This is the front hood and roof of an outdoor sweeping robot, in one piece; 300 a year.

Datum: floor, centreline, and a plane 40 mm ahead of the front axle (x, positive aft). Its side edges meet the side panels through these points, as x, distance from centre, height: (−123, 363, 494), (8, 321, 902), (163, 303, 1011), (400, 315, 1013), (838, 362, 920). Below the nose, other covers begin under 494 mm height. On the centreline a sensor housing 84 mm wide rises to 512 mm, 0.6 mm ahead of the nose. The rear roof starts at x = 840, and butyl tape under both panels closes the seam.

A round post of 80 mm, which carries the lidar, comes up through the roof at x = 242. The panel must not touch it. Under it sits a frame plate 88 mm across, with its top at 1,040 mm. Foam tape, 3 mm thick, is wound round the post to seal the hole, and a fairing on the post covers it. A satellite antenna with a 15.5 mm collar stands on the centreline at x = 494.

The panel is bonded with foam tape to four brackets on the frame, each about 170 mm from the centreline: two inside the nose at 525 mm height, and two under the roof at x = 780.

Rain must run off. People may lean on it with 150 N.

At about 1,065 mm long, 725 mm wide and 575 mm deep, this panel is too big for an injection mould at 300 a year. It is vacuum-formed from ABS, routed and painted.

The tool pulls upward, so the nose must lean back everywhere. It starts at about 10° from upright on the centreline and 6° at the lower corners, and leans further as it rises, which also helps such a deep form to release. The sheet must start far thicker than the 3 mm wall drawn. Clamped level at the nose's foot, about 1 m² of it is stretched to some 2.5 m² over the tool and its margin, so a 3 mm sheet would end at about 1.2 mm on average. It takes 8 mm sheet (8 / 2.5 = 3.2 mm), blown into a bubble before the tool rises into it, to spread the stretch. The wall will still thin toward the nose, so the first panels are measured and load-tested there.

The crest peaks at about 1,069 mm near x = 260. The underside clears the lidar's frame plate by about 26 mm, and from there the roof falls both ways and sheds rain.

The lidar post gets an 84 mm hole. Its 2 mm of gap all round keeps the unloaded panel off the post, and squeezes the foam tape there by a third. The antenna's hole is 16 mm, square to the skin. The rear edge stops at x = 838, short of the next roof panel.

The part in build123d (millimetres):

```python
"""Nose panel. The dark nose and front roof."""

import math
from functools import cache
from build123d import *

RIGHT = (0, 1, 0)
WALL = 3  # vacuum-formed ABS
SEAM = 1.5  # gap between two covers
HALF_WIDTH, TUMBLE = 440, 9000  # at the waist; the sides lean in and would meet this far above it
WAIST_Z = 494
HUB_Z = 400
HOOD = [
    (340, -241, 400, 4.1, 2.9, 45.5, 48.7, 51.4),
    (344, -222, 531, 4.5, 2.9, 45.0, 48.2, 51.2),
    (352, -187, 663, 4.9, 2.9, 43.7, 47.4, 50.9),
    (366, -136, 807, 5.3, 2.9, 42.5, 45.7, 50.4),
    (390, -49, 962, 5.7, 3.0, 40.4, 43.9, 49.3),
    (430, 127, 1080, 6.1, 3.2, 37.4, 43.1, 47.2),
    (520, 391, 1065, 6.5, 3.6, 38.9, 43.2, 47.8),
    (680, 648, 1011, 6.8, 4.1, 42.1, 45.3, 49.3),
    (900, 900, 964, 7.3, 4.8, 44.3, 47.5, 51.8),
    (1130, 1130, 933, 7.7, 5.6, 45.8, 49.7, 54.9),
    (1360, 1360, 941, 8.2, 6.5, 46.4, 52.0, 58.9),
]
LIP_FROM, LIP_PEAK, LIP_END, LIP_RISE = 1110, 1185, 1199, 10  # the roof's corners kick up into a lip at the tail
ROOF_SEAM_X = 839
LIDAR_X, PEDESTAL_HOLE = 242, 84
ANTENNA_X = 494


def solve(f, low, high):
    """Where f changes its sign between low and high."""
    rising = f(high) > f(low)
    for _ in range(32):
        middle = (low + high) / 2
        low, high = (low, middle) if (f(middle) > 0) == rising else (middle, high)
    return (low + high) / 2


def steps(first, last, count):
    return [first + (last - first) * k / (count - 1) for k in range(count)]


def ease(t):
    return math.sin(math.pi / 2 * min(max(t, 0), 1)) ** 2


@cache
def hood_row(s):
    """The row at s, from 0 at the nose to 10 at the tail, on a cubic B-spline of the rows."""
    rows = [[2 * a - b for a, b in zip(HOOD[0], HOOD[1])], *HOOD, [2 * a - b for a, b in zip(HOOD[-1], HOOD[-2])]]
    k = min(max(int(s), 0), len(HOOD) - 2)
    t = s - k
    weights = ((1 - t) ** 3, 3 * t ** 3 - 6 * t * t + 4, -3 * t ** 3 + 3 * t * t + 3 * t + 1, t ** 3)
    return [sum(w * v for w, v in zip(weights, column)) / 6 for column in zip(*rows[k:k + 4])]


def hood_surface(s, angle, lip):
    hub, crest_x, crest_z, full_up, full_across, edge = hood_row(s)[:6]
    up, across, r = math.cos(math.radians(angle)), math.sin(math.radians(angle)), 1
    for _ in range(8):
        a, b = (r * up) ** full_up, abs(r * across) ** full_across
        r -= r * (a + b - 1) / (full_up * a + full_across * b)
    x, z = hub + (crest_x - hub) * r * up, HUB_Z + (crest_z - HUB_Z) * r * up
    rise = LIP_RISE * ease((x - LIP_FROM) / (LIP_PEAK - LIP_FROM)) * (1 - 0.15 * (max(x - LIP_PEAK, 0) / (LIP_END - LIP_PEAK)) ** 2) if lip else 0
    return Vector(x, -HALF_WIDTH * r * across * (1 - (z - WAIST_Z) / TUMBLE), z + rise * ease((edge + 1.5 - abs(angle)) / 6) * ease((abs(angle) - 31) / 11))


def hood_normal(s, angle, lip=False):
    along = hood_surface(s + 0.001, angle, lip) - hood_surface(s - 0.001, angle, lip)
    return along.cross(hood_surface(s, angle - 0.01, lip) - hood_surface(s, angle + 0.01, lip)).normalized()


def hood_point(s, angle, depth=0, lip=False):
    """The point of the section at s that lies depth under the skin; positive angles are on the left."""
    point = hood_surface(s, angle, lip)
    if not depth:
        return point
    hub, crest_x, crest_z = hood_row(s)[:3]
    square = Vector(crest_z - HUB_Z, 0, hub - crest_x).normalized()
    normal = hood_normal(s, angle, lip)
    normal -= square * normal.dot(square)
    return point - normal * (depth / normal.dot(normal))


def hood_at(x, angle):
    return solve(lambda s: hood_surface(s, angle, False).X - x, 0, 10)


def curve(points):
    return Edge.make_spline(points, parameters=list(range(len(points))))


def chain(*runs):
    """A closed wire through runs of points: two give a line, more a spline; lines join the runs."""
    edges = []
    for run, following in zip(runs, runs[1:] + runs[:1]):
        if len(run) > 1:
            edges.append(curve(run) if len(run) > 2 else Edge.make_line(*run))
        if (Vector(run[-1]) - Vector(following[0])).length > 1e-6:
            edges.append(Edge.make_line(run[-1], following[0]))
    return Wire(edges)


def flipped(points):
    return [Vector(p.X, -p.Y, p.Z) for p in points]


def across(half):
    """A left half that starts on the centre line, completed by its mirror image."""
    return flipped(half[:0:-1]) + half


def roof_arc(s, depth, lip):
    edge = hood_row(s)[5] + 9
    return across([hood_point(s, edge * (1 - (1 - t) ** 1.25), depth, lip) for t in steps(0, 1, 25 if lip else 15)])


def roof_stations(lip):
    return [hood_at(x, 0) for x in (*range(790, 1111, 32), 1130, 1146, 1159, 1170, 1180, 1189, 1197, 1205, 1213, 1222, 1232, 1244)] if lip else steps(0.2, 8.3, 34)


def roof_shell(lip):
    """The dark roof, wider than it is trimmed: the front part, or the rear part with its lip."""
    return Solid.make_loft([chain(roof_arc(s, 0, lip), roof_arc(s, WALL, lip)[::-1]) for s in roof_stations(lip)])


def roof_edge(s, lip=False, gap=-0.08):
    return hood_point(s, hood_row(s)[5] + gap, WALL, lip)


def crest_place(s, lip=False):
    return Plane(hood_surface(s, 0, lip), x_dir=RIGHT, z_dir=hood_normal(s, 0, lip))


def pierce(places, d):
    """Holes square through a cover's wall, inside the BuildPart that is open."""
    with Locations(*places):
        Cylinder(d / 2, 5 * WALL, mode=Mode.SUBTRACT)


def nose_panel_edge():
    return [(p.X, p.Z) for p in (roof_edge(s, gap=-0.14) for s in steps(0.6, 7.9, 34))]


edge = nose_panel_edge()
with BuildPart() as panel:
    add(roof_shell(False))
    with BuildSketch(Plane.XZ):
        with BuildLine():
            Spline(edge)
            Polyline(edge[0], (-300, edge[0][1]), (-300, 1200), (edge[-1][0], 1200), edge[-1])
        make_face()
        with Locations((ROOF_SEAM_X - SEAM / 2, WAIST_Z + 0.3)):
            Rectangle(1500, 1000, align=(Align.MAX, Align.MIN), mode=Mode.INTERSECT)
    extrude(amount=HALF_WIDTH, both=True, mode=Mode.INTERSECT)
    with Locations((LIDAR_X, 0, 1060)):
        Cylinder(PEDESTAL_HOLE / 2, 60, mode=Mode.SUBTRACT)
    pierce([crest_place(hood_at(ANTENNA_X, 0))], 16)

result = panel.part
```
